Tie together the free ends of four drive sleeves on a robot's track axle, and hold them against twisting round it. The sleeve ends are 12 mm across, lie in one plane on a 52 mm circle, and are held by M6 cap screws with heads 6 mm high. The axle's end is a 30 mm square with its corners turned to 35 mm. It starts 0.5 mm before that plane and reaches 7 mm past it, with its flats facing the sleeves. Up to 60 N m passes through. A flipper's spine sweeps by 11 mm beyond the plane, and everything must stay clear of it. Mud and water are normal. The yearly number is 240.

Height decides this one. Of the 11 mm to the flipper's spine, the screw heads take 6. A 3 mm plate leaves 2 mm clear.

A flat disc does the job, so it is laser cut and needs no machining. The square bears only near the ends of its flats, over 3 mm of thickness, and for that I choose 7075-T6.

The disc is 68 mm across, which leaves 4.7 mm of metal outside the screw holes. The centre hole is 30.3 mm square with corners rounded to a 35.5 mm circle. It slips over the axle's end with 0.15 mm on each side, and 7.5 mm of metal remains between each flat and the nearest screw hole. Four 6.6 mm holes let the screws through, and the plate lies flat on the sleeves.

The part in build123d (millimetres):

```python
"""Wheel plate."""

from functools import cache
from math import cos, radians, sin
from build123d import *

X, Y, Z = Vector(1, 0, 0), Vector(0, 1, 0), Vector(0, 0, 1)  # right, forward, up
CENTRE = [(0, 0)]
CLEAR = {3: 3.4, 4: 4.5, 5: 5.5, 6: 6.6, 8: 9}


def polar(r, angle, centre=(0, 0)):
    return (centre[0] + r * cos(radians(angle)), centre[1] + r * sin(radians(angle)))


def ring(d, count, start=0, centre=(0, 0)):
    return [polar(d / 2, start + 360 * k / count, centre) for k in range(count)]


SHEET_T = 3
WHEEL_BORE = 35
WHEEL_SCREWS = ring(52, 4)
WHEEL_HUB_D = 68
AXLE_SQUARE = 30


def panel(u0, u1, v0, v1, r=0):
    with BuildSketch() as s:
        with Locations(((u0 + u1) / 2, (v0 + v1) / 2)):
            RectangleRounded(u1 - u0, v1 - v0, r) if r else Rectangle(u1 - u0, v1 - v0)
    return s.sketch


def block(w, h, r=0, at=(0, 0)):
    return panel(at[0] - w / 2, at[0] + w / 2, at[1] - h / 2, at[1] + h / 2, r)


def discs(d, points=CENTRE):
    with BuildSketch() as s:
        with Locations(*points):
            Circle(d / 2)
    return s.sketch


def merged(*shapes, less=(), within=None, r=0):
    """Shapes joined, others taken away, and every corner that is left rounded."""
    with BuildSketch() as s:
        add(list(shapes))
        if less:
            add(list(less), mode=Mode.SUBTRACT)
        if within:
            add(within, mode=Mode.INTERSECT)
        if r:
            ends = [(e @ t, e % t) for e in s.edges() for t in (0, 1)]
            ways = lambda v: [way for at, way in ends if (at - Vector(v)).length < 1e-4]
            fillet([v for v in s.vertices() if ways(v)[0].cross(ways(v)[1]).length > 0.02], r)
    return s.sketch


def pad(sketch, axis, start, end, mode=Mode.ADD):
    """Extrudes a sketch along X (drawn in y, z), Y (x, z) or Z (x, y) from one level to another."""
    plane = Plane.YZ if axis == X else Plane.XZ if axis == Y else Plane.XY
    extrude(Pos(axis * min(start, end)) * (plane * sketch), amount=abs(end - start), dir=axis, mode=mode)


def pocket(sketch, axis, start, end):
    pad(sketch, axis, start, end, Mode.SUBTRACT)


def on(way, level, points=CENTRE):
    """Places on the face that looks along way; the points hold the two other coordinates."""
    k = [abs(c) for c in way].index(1)
    return [Plane(origin=(*p[:k], level, *p[k:]), x_dir=Y if k == 0 else X, z_dir=way).location for p in points]


def drill(places, d, depth):
    with Locations(*places):
        Cylinder(d / 2, depth, align=(Align.CENTER, Align.CENTER, Align.MAX), mode=Mode.SUBTRACT)


@cache
def make_wheel_plate():
    """Sits on the axle's square, and ties the outer ends of the drive sleeves together"""
    with BuildPart() as p:
        pad(discs(WHEEL_HUB_D), Z, 0, SHEET_T)
        pocket(merged(discs(WHEEL_BORE + 0.5), within=block(AXLE_SQUARE + 0.3, AXLE_SQUARE + 0.3)), Z, 0, SHEET_T)
        drill(on(Z, SHEET_T, WHEEL_SCREWS), CLEAR[6], SHEET_T)
    return p.part


result = make_wheel_plate()
```
